Two upright posts carry the sliding upper part of a desk trestle, and 4,000 are needed a year. Heights here are above the floor, with the desk at its highest. The post's top enters a box-shaped bar through a 25.2 mm hole at 766 mm, and stops against the bar's upper wall at 784.5 mm. It is welded in all round, and the bar has two 5 mm vents in its underside. It slides in two bushes with 25.4 mm bores, which reach from 369 to 395 mm and from 639 to 665 mm. A 6 mm pin, lying across the lower bush on its upper face, holds the post at this height and at four lower ones, 25 mm apart, under up to 346 N. While the height is being changed, the post should rise at least 75 mm above its highest setting before it leaves the lower bush. A cap with a 20.7 mm spigot and a 13 mm bore goes into the lower end, and the assembly is dipped upright in treatment baths.

The bushes ask for 25 mm outside, and the cap's spigot for a 21 mm bore: stock round tube in S235, with a 2 mm wall.

At 500 mm long, the post ends 84.5 mm below the lower bush at the highest setting, more than the 75 mm of lift asked for.

Five cross holes of 6.5 mm, the lowest 113.25 mm from the lower end, take the 6 mm pin with room for plating. At a pitch of 25 mm, 18.5 mm of tube is left between them. The pin bears on two walls: 346 / (2 x 2 x 6) = 14 MPa.

A sixth hole, 10 mm from the top, lies inside the bar and vents the post, while the baths run out through the cap. It has the same size as the others, so one drill in one jig makes all six. Burrs come off, since the holes pass through the lower bush.

CAD program (FreeCAD, mm):

```python
"""Post, upright; z = 0 is its lower end, 284.5 mm above the floor with the desk at its highest."""

import FreeCAD as App
import Part
from FreeCAD import Vector

GLASS_T = 12
HEIGHT = 800  # at the highest setting
PAD_T = 2
WALL = 1.5
RAIL_H = 20
VENT_DOWN = 10  # from the post's top
LOWER_Z = 382
FLANGE_T = 3
POST_D = 25
POST_L = 500
POST_WALL = 2
HOLE_D, HOLE_PITCH, HOLES = 6.5, 25, 5
PIN_D = 6
BAR_Z = HEIGHT - GLASS_T - PAD_T - RAIL_H / 2
POST_Z = BAR_Z + RAIL_H / 2 - WALL - POST_L
PIN_Z = LOWER_Z + RAIL_H / 2 + FLANGE_T + PIN_D / 2
POST_HOLES = [PIN_Z - (HOLE_D - PIN_D) / 2 - POST_Z + k * HOLE_PITCH for k in range(HOLES)]
POST_VENT = POST_L - VENT_DOWN  # inside the top bar

holes = [
    Part.makeCylinder(HOLE_D / 2, 2 * POST_D, Vector(-POST_D, 0, z), Vector(1, 0, 0))
    for z in (*POST_HOLES, POST_VENT)
]

post = Part.makeCylinder(POST_D / 2, POST_L)
post = post.cut(Part.makeCylinder(POST_D / 2 - POST_WALL, POST_L))
post = post.cut(holes).removeSplitter()

result = post
Part.show(result)
```
